Inside the robot's column a cable harness stands in a loop between the fixed base and the moving lift. Its fixed end needs something to hold on to.

Positions are x, y in mm from the column's axis, and heights are from the base's floor. Two P-clips, each with one M4 screw, hold the harness upright. They sit at x = −68, y = 57, at heights of 130 and 265 mm, on a flat face that looks toward +x. The floor is 10 mm thick, flat, and open from below until the robot is installed.

A lug that holds the column begins at x = −79, so stay on this side of it. The column's wall is 109 mm from the axis.

The load is only the harness's own weight and the push of its loop, as the lift travels 300 mm at up to 500 mm/s. The place is dry, at 15 to 40 °C. We need 200 a year.

Two clips at fixed heights and a light load need no more than a straight bar. I saw it from 20 × 10 mm flat bar in 6061-T6, 275 mm long, and drill and tap it in a jig. The bar's own faces serve as they are.

The clips' face lies at x = −68 and the lug begins at x = −79. The 10 mm thickness uses that gap and leaves 1 mm.

The clips' M4 threads go right through the 10 mm, 130 and 265 mm up. The bar ends 10 mm above the upper one.

For stiffness, each 10 N of side push at the upper clip bends the post by 10 × 265³ / (3 × 69,000 × 1,667) = 0.5 mm, which a loose cable loop doesn't notice.

The foot has two M4 threads, 11.5 mm deep and 10 mm apart, for screws from under the floor. With two of them the post can't twist round as the loop moves.

The model, in CadQuery:

```python
"""Cable post. The origin is the middle of its foot, which stands on the base's floor at x = -73, y = 52 from the column's axis.

CABLE_POST_TOP and POST_CLIP_ZS are heights from the floor's underside.
"""

import cadquery as cq

PITCH = {2: 0.4, 2.5: 0.45, 3: 0.5, 4: 0.7, 5: 0.8, 6: 1, 10: 1}
FLOOR_Z = 10  # the floor's top, from its underside
CABLE_POST, CABLE_POST_AT, CABLE_POST_TOP = (10, 20), (-73, 52), 285
POST_CLIP_Y = 57
POST_CLIP_ZS = (140, 275)

CABLE_POST_HOLES = [(0, side * 5, 0) for side in (-1, 1)]
POST_CLIPS = [(POST_CLIP_Y - CABLE_POST_AT[1], z - FLOOR_Z) for z in POST_CLIP_ZS]


def tap(thread, depth, run_out=3):
    """A blind thread, with its core hole so many pitches deeper."""
    core = thread - PITCH[thread]
    core_depth = depth + run_out * PITCH[thread]
    return (
        cq.Workplane("XZ")
        .polyline([
            (0, 0),
            (thread / 2, 0),
            (thread / 2, depth),
            (core / 2, depth),
            (core / 2, core_depth),
            (0, core_depth + 0.3 * core),
        ])
        .close()
        .revolve(360, (0, 0), (0, 1))
    )


post = (
    cq.Workplane("XY")
    .rect(*CABLE_POST)
    .extrude(CABLE_POST_TOP - FLOOR_Z)
    .copyWorkplane(cq.Workplane("YZ", origin=(CABLE_POST[0] / 2, 0, 0)))
    .pushPoints(POST_CLIPS)
    .circle(4 / 2)
    .cutBlind(-CABLE_POST[0])
)
for point in CABLE_POST_HOLES:
    post = post.cut(tap(4, 11.5).translate(point))

result = post
```
